The quadcopter's colour is carried by one cover on top of its black body, and that cover is your part. Two colourways, 200,000 covers a year in all.

Coordinates in mm: ground z 0, nose −y, x from the centre line.

- It lies on a domed deck with its crown at z 27.2, 31.4, 33.5 and 34.1 for y −33, −22, −9 and 6. Flat shoulders on the deck pass through (±6.4, −38, 23.3), (±17.3, −22, 29.3) and (±12.2, −7.8, 30).
- Behind the shoulders the deck narrows in a V to y 17.6.
- Two cups in the deck, 3.3 across, have floors at (0, −25, 26.4) and (0, 3, 29.9). A 1.4 mm tapping screw comes 3 mm up through each. Between the cups the deck has a window, 18 wide, from y −20 to −9; the cover closes it and has no support there.
- Eye lenses, glued into the deck's front sides, lie under its front side edges and must be kept from falling out.
- The craft may be 40 high. It will be dropped from 1 m.

A cover that is seen first wants a good surface straight from the tool, so it is ABS, injection moulded in a polished cavity. Changing the colourway is then a change of pellets.

The skin is the deck's own surface raised by 1.15 mm. It rests on the deck and keeps the crown near z 35, well under the 40 mm limit. Its edge laps 0.3 mm past the deck behind the shoulders, so the black joint is covered. At the front its side edges run out over the tops of the lenses and trap their upper edges; the glue keeps the lower edges from swinging out.

Two bosses reach down into the cups. They are 3.1 mm across in 3.3 mm cups, so they also locate the cover. Each has a 1.1 mm pilot 4.3 mm deep, which leaves room beyond the 3 mm of screw. The screws enter from inside, and the outside stays unbroken.

The pilots' depth also guards the polished top. With 3.7 mm pilots and plain roots it would show a sink mark over each boss: the boss's wall is 1 mm on a 1.15 mm skin, and above the pilot the plastic would be about 1.55 mm thick. So the pilots run on into the skin and leave about 0.95 mm above them, and the skin's underside has a groove 0.35 mm deep and 1 mm wide round each boss's root. No place there is thicker than about 1.25 mm, or 1.35 mm on the uphill side of the front boss, where the skin slopes. The thinnest spot, on that pilot's downhill side, is about 0.75 mm.

The part in CadQuery (millimetres):

```python
"""Canopy."""

from math import hypot, radians, tan
import cadquery as cq

DRAFT = 1.0
PILOT_D = 1.1
BOSS_D = 3.2
SHORT_SCREW = 4
SEAM_Z = 16
PLAN = [  # x, y, and the wall's draft
    (0, -39, 3),
    (7, -38.3, 2),
    (12.3, -35.8, 1.5),
    (15.9, -30.6, 1),
    (17.6, -23.5, 1),
    (18.1, -14, 1),
    (17.9, -2, 1),
    (17, 10, 1),
    (15.1, 21, 1),
    (11.9, 30.3, 1.5),
    (7.6, 37.2, 2),
    (3.6, 40.6, 2),
    (0, 41.4, 2),
]
DOME = [(-43, 20.6, 6.0), (-33, 28.3, 9.4), (-22, 32.5, 10.6), (-9, 34.6, 9.6), (6, 35.2, 9.6), (22, 34.4, 11.0)]
DOME_HALF, CANOPY_T, CANOPY_LAP = 20, 1.15, 0.3
BROW, SHOULDER, WAIST, APEX = (6.4, -38, 24.4), (17.3, -22, 30.4), (12.2, -7.8, 31.1), (0.7, 17.6)  # the canopy's corners
CANOPY_SCREWS = [(-25, 26.4), (3, 29.9)]  # y, and z of the boss's foot
RELIEF_W, RELIEF_DEPTH = 1.0, 0.35  # the groove round each boss's root
CHEEKBONE = (12.4, -34.9, 20.2)  # with BROW and SHOULDER it sets the eye's facet


def pin(d, z0, z1, y, draft=DRAFT):
    """A round of diameter d at z0 that narrows toward z1 by the draft."""
    height = z1 - z0
    return cq.Solid.makeCone(d / 2, d / 2 - height * tan(radians(draft)), height, cq.Vector(0, y, z0))


def grown(points, by):
    """A polygon with every side moved outward."""
    sides = list(zip(points, [*points[1:], points[0]]))
    hand = 1 if sum(a[0] * b[1] - a[1] * b[0] for a, b in sides) > 0 else -1
    out = [cq.Vector(b[1] - a[1], a[0] - b[0], 0).normalized() * hand for a, b in sides]
    moves = [(out[k - 1] + out[k]) * (by / (1 + out[k - 1].dot(out[k]))) for k in range(len(points))]
    return [(p[0] + m.x, p[1] + m.y) for p, m in zip(points, moves)]


def prism(points, z0, z1, draft=DRAFT):
    """A polygon at z0 that narrows toward z1 by the draft."""
    far = grown(points, -abs(z1 - z0) * tan(radians(draft)))
    low = [cq.Vector(x, y, z0) for x, y in points]
    high = [cq.Vector(x, y, z1) for x, y in far]
    sides = [[low[k - 1], low[k], high[k], high[k - 1]] for k in range(len(points))]
    faces = [cq.Face.makeFromWires(cq.Wire.makePolygon(corners, close=True)) for corners in (low, high, *sides)]
    return cq.Workplane(obj=cq.Solid.makeSolid(cq.Shell.makeShell(faces)))


def plan_normals():
    points = [(-PLAN[1][0], PLAN[1][1]), *(row[:2] for row in PLAN), (-PLAN[-2][0], PLAN[-2][1])]
    return [cq.Vector(b[1] - a[1], a[0] - b[0], 0).normalized() for a, b in zip(points, points[2:])]


def ring(z):
    """The side wall's closed, symmetric outline at height z."""
    half = [
        cq.Vector(x, y, z) - n * ((z - SEAM_Z) * tan(radians(draft)))
        for (x, y, draft), n in zip(PLAN, plan_normals())
    ]
    points = half[::-1] + [cq.Vector(-p.x, p.y, z) for p in half[1:-1]]
    steps = [hypot(a[0] - b[0], a[1] - b[1]) for a, b in zip(PLAN, PLAN[1:])]
    steps = steps[::-1] + steps
    parameters = [sum(steps[:k]) for k in range(len(steps) + 1)]
    return cq.Wire.assembleEdges([cq.Edge.makeSpline(points, periodic=True, parameters=parameters)])


brow, shoulder, waist, cheekbone = (cq.Vector(*p) for p in (BROW, SHOULDER, WAIST, CHEEKBONE))
along = shoulder - brow

# The upper shell's side wall, with the two eye facets
# x along the canopy's edge, y down the facet, z into the body
eye_plane = cq.Plane(brow, along, along.cross(cheekbone - brow))
facet = cq.Workplane(eye_plane).center(11, -1).rect(50, 30).extrude(-14)
hull = (
    cq.Workplane(obj=cq.Solid.makeLoft([ring(SEAM_Z - 2), ring(38)], True))
    .cut(facet)
    .cut(facet.mirror("YZ", (0, 0, 0)))
)

# All under the canopy's dome and its two flared shoulders
sections = [
    cq.Workplane("XZ", origin=(0, y, 0))
    .moveTo(DOME_HALF, crown - fall)
    .spline([(0, crown), (-DOME_HALF, crown - fall)], includeCurrent=True)
    .lineTo(-DOME_HALF, 8)
    .lineTo(DOME_HALF, 8)
    .close()
    .val()
    for y, crown, fall in DOME
]
shoulder_plane = cq.Plane(brow, along, along.cross(waist - brow))
flare = (
    cq.Workplane("XY", origin=(5, -41, 9))
    .box(DOME_HALF - 2, 37, 36, centered=False)
    .cut(cq.Workplane(shoulder_plane).rect(150, 150).extrude(60))
)
roof = (
    cq.Workplane(obj=cq.Solid.makeLoft(sections))
    .union(flare)
    .union(flare.mirror("YZ", (0, 0, 0)))
)

# The canopy's plan behind its shoulders: a V that runs to the apex
left = [(DOME_HALF + 1.5, -42), (DOME_HALF + 1.5, -28), WAIST[:2], APEX]
plan = left + [(-x, y) for x, y in left[::-1]]
shield = prism(grown(plan, 0.35 + CANOPY_LAP), SEAM_Z - 5, 40)

canopy = roof.intersect(shield).intersect(hull).cut(roof.translate((0, 0, -CANOPY_T)))

# Grooves round the bosses' roots, and pilots that run into the skin, keep sink marks off the polished top
groove_roof = roof.translate((0, 0, RELIEF_DEPTH - CANOPY_T))
for y, z in CANOPY_SCREWS:
    canopy = canopy.cut(groove_roof.intersect(pin(BOSS_D + 2 * RELIEF_W + 0.2, z, z + 6, y)))

# The bosses end halfway up the skin, and follow its slope
boss_roof = roof.translate((0, 0, -CANOPY_T / 2))
for y, z in CANOPY_SCREWS:
    canopy = canopy.union(boss_roof.intersect(pin(BOSS_D - 0.1, z, z + 6, y, -DRAFT)))

for y, z in CANOPY_SCREWS:
    canopy = canopy.cut(cq.Workplane("XY", origin=(0, y, z)).circle(PILOT_D / 2).extrude(SHORT_SCREW + 0.3))

result = canopy
```
